The needle head of our plate washer hangs loosely on two pins and has to settle back by its own weight. It is a light plastic block, and two soft tubes tug at it. Please add at least 12 g on top.

The block has two M2.5 threads in its top, 59 mm apart. Taking the point midway between them as datum, you have 76 mm along the screw line, 13 mm across it and 3 mm of depth below the top face. The block will be recessed to suit your part. Nothing may stand above the top face, where fingers lift the head off. Salty buffer drips on it daily.

Each instrument has two heads, so we need 800 a year.

Only 3 mm of depth is free, so density decides. A stainless steel plate of 11 x 72 x 2.5 mm weighs 1.9 cm³ × 7.9 = 15 g. In aluminium the same plate would weigh 5 g and miss the target. Grade 304 stands up to the buffer without a coating that fingers would wear off.

The plate is laser cut from sheet, with corners of radius 2.5 so that a round cutter can make the matching recess.

Both holes are countersunk to 5.6 mm, which brings the M2.5 heads flush. The countersink is 1.4 deep and leaves 1.1 mm of steel under it. The holes are 2.9 mm, so the screws find their threads even if the recess sits slightly off.

The part in CadQuery (millimetres):

```python
"""Head weight."""

import cadquery as cq

CLEAR = {2.5: 2.9, 3: 3.4, 4: 4.5, 5: 5.5}
SINK = {d: 2.24 * d + 0.04 for d in CLEAR}  # for ISO 10642 heads
WEIGHT = (11, 72, 2.5)
WEIGHT_SCREWS = 59

weight = (
    cq.Workplane("XY")
    .box(*WEIGHT, centered=(True, True, False))
    .edges("|Z")
    .fillet(2.5)
    .faces(">Z")
    .workplane(origin=(0, 0, WEIGHT[2]))
    .pushPoints([(0, -WEIGHT_SCREWS / 2), (0, WEIGHT_SCREWS / 2)])
    .cskHole(CLEAR[2.5], SINK[2.5], 90)
)

result = weight
```
